Two varnished circuit boards hang on an upright steel wall inside a cleaning robot, below hoses that may drip. They need a cover that a technician can take off. Positions: x from the middle, z from the ground, depth from the wall's face, in mm.

- Boards: x ±170, z 580 to 680; plugs and leads stand out to 45.
- All leads leave downward, between a foam strip on the wall, 30 deep, z 560 to 575, and the cover. The gap between foam and the cover's edge trim, 1.5 thick, is to be 15.
- M4 nuts in the wall at x -150, 0 and 150, z 712.
- Free room: x ±187, z 528 to 730, depth 69. Above z 715 a few leads cross it, 22 or more from the wall.
- In front of that room hang leads and an air hose 48 thick, which are unplugged or pulled off before the cover comes out.
- No load but its own weight.
- 1,200 a year.

A drip from above must run off, and the leads must not guide it in. So the cover is a box with a closed roof, front and sides, open only in a slit at the bottom. On a level roof drips would stand, so this one drops by 4 mm, from z 700 at the wall to z 696 at the front, a fall of 3.5°. The upper edges of the sides follow it. I lower the front rather than raise the rear, which keeps the bend at the wall clear of the screw holes; 14 mm or more remain inside above the boards.

I laser-cut it from 2 mm 5052 aluminium and bend it. That needs no tool at this volume, and the alloy stays bare in the damp. The front stands 67 mm from the wall, which leaves 20 mm inside in front of the leads. The box is 364 mm wide, and 140 mm high at the wall and 136 mm at the front.

The floor is only a lip, turned in until its edge is 46.5 mm from the wall. With 1.5 mm of trim, that leaves the 15 mm slit.

Above the roof a 24 mm flange turns up flat on the wall. It takes all three screws, so they come out from the front in one row. The sides end 5 mm short of roof and floor so that they can be bent; sealant fills those corners, and sealing tape lies under the cover's edges.

The part in OpenSCAD (millimetres):

```openscad
/*
Board cover. Bedded on sealing tape, with its corners sealed; neither is drawn.
The wall's face lies at y = 238, and depth runs from there along +y; x and z are the brief's.
*/

$fn = 96;
eps = 0.01;

SIDES = [1, -1];  // left, right
CLEAR_M4 = 4.5;  // ISO 273 clearance hole

SHEET_T = 2;
BOX_Y = 236;

COVER_HALF = 182;
COVER_Y = 305;
COVER_Z = [560, 700];
COVER_SLIT = [268, 283];  // the boards' leads leave downward through the slit
COVER_FALL = 4;  // the roof's drop from the wall to the front, so that drips run off
EDGE_STRIP_T = 1.5;
COVER_LIP_Y = COVER_SLIT[1] + EDGE_STRIP_T;
COVER_SCREWS = [for (x = [-150, 0, 150]) [x, BOX_Y + 2 * SHEET_T, COVER_Z[1] + 12]];

wall = BOX_Y + SHEET_T;
floor_z = COVER_Z[0];
roof = COVER_Z[1];
t = SHEET_T;
eaves = roof - COVER_FALL;

function unit(v) = v / norm(v);
function left(v) = [-v[1], v[0]];

// The points of the arc that rounds a corner.
function corner(before, here, after, r) =
    r == 0 ? [here] :
    let (
        a = unit(before - here),
        b = unit(after - here),
        half = acos(a * b) / 2,
        centre = here + unit(a + b) * r / sin(half),
        start = here + a * r / tan(half) - centre,
        from = atan2(start[1], start[0]),
        sweep = -sign(cross(a, b)) * (180 - 2 * half),
        steps = ceil($fn / 4)
    )
    [for (i = [0 : steps]) centre + r * [cos(from + sweep * i / steps), sin(from + sweep * i / steps)]];

// The face inside corners [u, v, radius].
module outline(corners) {
    n = len(corners);
    points = [for (c = corners) [c[0], c[1]]];
    polygon([
        for (i = [0 : n - 1])
            each corner(points[(i + n - 1) % n], points[i], points[(i + 1) % n], corners[i][2])
    ]);
}

// The section of a sheet whose face runs through path; the metal lies to its left, and r is the inner radius.
module bent_section(path, t, r) {
    last = len(path) - 1;
    normals = [for (i = [0 : last - 1]) left(unit(path[i + 1] - path[i]))];
    bends = [for (i = [1 : last - 1]) cross(normals[i - 1], normals[i]) > 0];
    near = [for (i = [0 : last])
        let (radius = i == 0 || i == last ? 0 : bends[i - 1] ? r + t : r)
        [path[i][0], path[i][1], radius]];
    far = [for (i = [last : -1 : 0])
        let (
            m = normals[max(i - 1, 0)],
            n = normals[min(i, last - 1)],
            p = path[i] + (m + n) * t / (1 + m * n),
            radius = i == 0 || i == last ? 0 : bends[i - 1] ? r : r + t
        )
        [p[0], p[1], radius]];
    outline(concat(near, far));
}

// Extrudes a (y, z) profile along x.
module along_x(x0, x1) {
    translate([x0, 0, 0])
        rotate([90, 0, 90])
            linear_extrude(x1 - x0)
                children();
}

module front_and_roof() {
    difference() {
        along_x(-COVER_HALF, COVER_HALF)
            bent_section([
                [COVER_LIP_Y, floor_z],
                [COVER_Y, floor_z],
                [COVER_Y, eaves],
                [wall + t, roof],
                [wall + t, roof + 24]
            ], t, t);
        for (side = SIDES)
            translate([side * COVER_HALF - 6, COVER_Y - 6, floor_z + 2 * t + 1])
                cube([12, 12, eaves - floor_z - 4 * t - 2]);
    }
}

module sides() {
    translate([0, 0, floor_z + 3 * t + 1])
        linear_extrude(eaves - floor_z - 6 * t - 2)
            bent_section([
                [COVER_HALF, wall],
                [COVER_HALF, COVER_Y],
                [-COVER_HALF, COVER_Y],
                [-COVER_HALF, wall]
            ], t, t);

    // behind their bends, the sides' upper edges follow the roof
    top = eaves - 3 * t - 1;
    for (side = SIDES) {
        x = side * (COVER_HALF - t / 2);
        along_x(x - t / 2, x + t / 2)
            polygon([
                [COVER_Y - 2 * t, top],
                [wall, roof - 3 * t - 1],
                [wall, top - t],
                [COVER_Y - 2 * t, top - t]
            ]);
    }
}

difference() {
    union() {
        front_and_roof();
        sides();
    }
    for (spot = COVER_SCREWS)
        translate(spot)
            rotate([-90, 0, 0])
                translate([0, 0, -t - eps])
                    cylinder(d = CLEAR_M4, h = t + 2 * eps);
}
```
